- Lifts the flexing leads of a sprung wheel motor off the robot's base plate, where they change from moving to fixed.
- Five leads of 3 mm lie side by side across the top, centred.
- Datum: middle of the clip that pinches them, on the plate; the wheel lies toward +y.
- Clip: 36 mm wide in x and 8 mm thick, standing on top. Two M4 screws at x = ±13 come up through the plate into it.
- The plate ends 52 mm toward the wheel, with a rubber-covered edge. The wheel end of the leads moves 22 mm down and 21 mm up, and the leads must pass well clear of that edge. 20 mm of height does it.
- The leads must never bend over a corner.
- 400 a year.

The leads bend here with every bump, so the shape starts from a curve. On the wheel side the top falls away in a 16 mm radius, more than five lead diameters, and at full droop the leads lie down on it instead of on an edge. This nose is 20 mm wide, against 15 mm of leads.

Under the clip the saddle is a plain block, 36 × 8 mm and 20 mm high, the same footprint as the clip. Two 4.5 mm holes let the clip's screws pass, so the saddle is clamped between clip and plate and needs no threads.

Forces are small and 400 a year is too few for a moulding tool. Printed from nylon powder, it needs no supports under the nose, and PA12 is tough and easy on cable jackets.

The part in CadQuery (millimetres):

```python
"""Lead saddle."""

import cadquery as cq

CLEAR = {3: 3.4, 4: 4.5, 5: 5.5, 6: 6.6, 8: 9, 10: 11}


def two(x, y, centre=(0, 0)):
    return [(centre[0] + i * x, centre[1] + i * y) for i in (-1, 1)]


CLIP_SIZE = (36, 18, 8)
CLIP_TAPS = two(13, 0)
SADDLE_H, SADDLE_W, SADDLE_R = 20, 20, 16  # the clip stands on a saddle, so the leads pass well over the base plate's edge at full droop

# It stands on the base plate, z = 0; its round nose faces the wheel, so the moving leads meet no edge
width, _, thickness = CLIP_SIZE
nose = (
    cq.Workplane("YZ")
    .rect(thickness / 2 + SADDLE_R, SADDLE_H, centered=False)
    .extrude(SADDLE_W / 2, both=True)
    .edges(">Y and >Z")
    .fillet(SADDLE_R)
)
saddle = (
    cq.Workplane("XY")
    .box(width, thickness, SADDLE_H, centered=(True, True, False))
    .union(nose)
    .faces(">Z")
    .workplane(origin=(0, 0, 0))
    .pushPoints(CLIP_TAPS)
    .hole(CLEAR[4])
)

result = saddle
```
